People use a desk globe to count the hours between two places. This piece lies at the north pole and gives them the scale. Distances are from the ball's centre along the axle.

- Ball: radius 101.5 mm, varnished paper, with a flat pole 13 mm across
- Axle: 8 mm, fixed, through the middle
- Above: a loose plastic spacer, 22 mm across and 5 mm thick, then a fixed collar at 108.8 mm. About 1 mm must stay free.
- The scale must turn with the ball, yet slip under a fingertip to start from any meridian.
- It may hide nothing south of 70° N, which is 34.7 mm from the axis.
- Only its own weight and the spacer's press it down.
- 10,000 a year

With so little weight to hold it, the dial must touch the ball as far from the axle as it reasonably can. I make it a shallow dish, 42 mm across, that stands on its rim. Friction there works at 21 mm radius, against 4 mm at the axle, so the ball carries it round and a finger still slips it.

The sides slope 15°. The ball slopes only 12° at that radius, so the rim alone touches, and the middle stays about 0.5 mm above the pole. The flat middle carries the spacer, and the 8.4 mm hole runs free on the axle.

Soft aluminium, 0.8 mm thick, is blanked and pierced, then dished. The dishing die also coins 24 ticks, one for each 15° of longitude, 4 mm long and 0.15 mm deep, so marking needs no extra step.

CAD program (CadQuery, mm):

```python
"""Hour dial. A shallow dish, flat under the spacer, with a tick for each hour.

z = 0 is the underside of the flat middle, 102.0 mm from the ball's centre; z runs along the axle, away from the ball.
"""

from math import cos, radians, sin, tan
import cadquery as cq

LOOSE_HOLE = 8.4
SPACER_D = 22
DIAL_D, DIAL_T, DIAL_SLOPE, DIAL_BEND = 42, 0.8, 15, 5
HOURS, TICK_CIRCLE, TICK_L, TICK_W, TICK_DEPTH = 24, 36, 4, 0.5, 0.15

d = DIAL_D
hole = LOOSE_HOLE

flat, slope = SPACER_D / 2, tan(radians(DIAL_SLOPE))
drop, tick_r = (d / 2 - flat) * slope, TICK_CIRCLE / 2

# Each bend starts and ends this far from its corner
setback = DIAL_BEND * tan(radians(DIAL_SLOPE / 2))
bend_r = flat + setback * cos(radians(DIAL_SLOPE))
bend_drop = setback * sin(radians(DIAL_SLOPE))

dial = (
    cq.Workplane("XZ")
    .moveTo(hole / 2, 0)
    .lineTo(flat - setback, 0)
    .tangentArcPoint((bend_r, -bend_drop), relative=False)
    .lineTo(d / 2, -drop)
    .lineTo(d / 2, DIAL_T - drop)
    .lineTo(bend_r, DIAL_T - bend_drop)
    .tangentArcPoint((flat - setback, DIAL_T), relative=False)
    .lineTo(hole / 2, DIAL_T)
    .close()
    .revolve(360, (0, 0, 0), (0, 1, 0))
)

tick = (
    cq.Workplane("XY")
    .box(TICK_L, TICK_W, 2 * TICK_DEPTH)
    .rotate((0, 0, 0), (0, 1, 0), DIAL_SLOPE)
    .translate((0, 0, DIAL_T - (tick_r - flat) * slope))
)
ticks = (
    cq.Workplane("XY")
    .polarArray(tick_r, 0, 360, HOURS)
    .eachpoint(lambda loc: tick.val().moved(loc))
)

result = dial.cut(ticks)
```
